A prosthetic elbow is driven by an 8 mm ball screw whose fixed bearing, 17 mm outside with an inner ring of 9.5 mm, lies flush in an aluminium bulkhead; this part keeps the bearing in against 1.73 kN toward the elbow and ends the nut's travel. It carries a rubber ring, 13.4 mm outside and 5 mm thick, on the screw's axis, and once the nut has squeezed that by 0.5 mm, metal must take 1.8 kN from the nut's flange, which is 18 mm high and has four screw heads, 5.7 mm across, at 9.1 mm to each side and 5.25 mm above and below the axis. Springs stand 15.5 mm to each side, a battery tray lies 9.6 mm above the axis, and a year's need is 12.

Two jobs share one small plate: holding a bearing, and giving the nut something hard to meet. I mill it from 7075-T6, because ribs and plate are then one piece.

The plate is 30 x 18.6 x 5 mm, which just clears the springs and the tray. Its 10.2 mm bore frees the bearing's inner ring while the plate covers the outer one. Two countersunk M3 screws, 11 mm either side of the axis, clear the bearing's seat; each takes about 870 N of the 1.73 kN.

The ribs stand 4.5 mm high, so the 5 mm rubber gives 0.5 mm before the nut touches them. They begin 7.1 mm from the axis, 0.4 mm outside the rubber. They are 12 mm wide, which leaves 0.76 mm between their corners and the nut's screw heads. The flange meets them on 2 x 12 x 1.9 mm, so 1.8 kN press with about 39 MPa.

The part in FreeCAD (millimetres):

```python
"""Bearing retainer."""

import FreeCAD as App
import Part
from FreeCAD import Vector

Z = Vector(0, 0, 1)
CLEAR = {1.6: 1.8, 2: 2.4, 2.5: 2.9, 3: 3.4, 4: 4.5}
RETAINER_Y = 11
RETAINER_T = 5
EXTENSION_BUFFER_T = 5
HARD_STOP, BUFFER_GIVES = (6, 7.1), 0.5  # two ribs on the retainer, half width and inner edge: the ball nut meets them once the rubber has given BUFFER_GIVES


def countersunk(at, way, d, depth):
    """For ISO 10642."""
    rim = 1.12 * d
    r = CLEAR[d] / 2
    return Part.makeCylinder(r, depth, at, way).fuse(Part.makeCone(rim, r, rim - r, at, way))


(half, inner), edge = HARD_STOP, 9.3
plate = Part.makeBox(30, 2 * edge, RETAINER_T, Vector(-15, -edge, 0))
plate = plate.makeFillet(3, [e for e in plate.Edges if abs(e.Length - RETAINER_T) < 1e-6])

ribs = []
holes = [Part.makeCylinder(10.2 / 2, RETAINER_T)]
for side in (-1, 1):
    ribs.append(Part.makeBox(2 * half, edge - inner, EXTENSION_BUFFER_T - BUFFER_GIVES,
                             Vector(-half, min(side * inner, side * edge), RETAINER_T)))
    holes.append(countersunk(Vector(side * RETAINER_Y, 0, RETAINER_T), -Z, 3, RETAINER_T))

retainer = plate.multiFuse(ribs).removeSplitter()
for hole in holes:
    retainer = retainer.cut(hole)

result = retainer.removeSplitter()
Part.show(result)
```
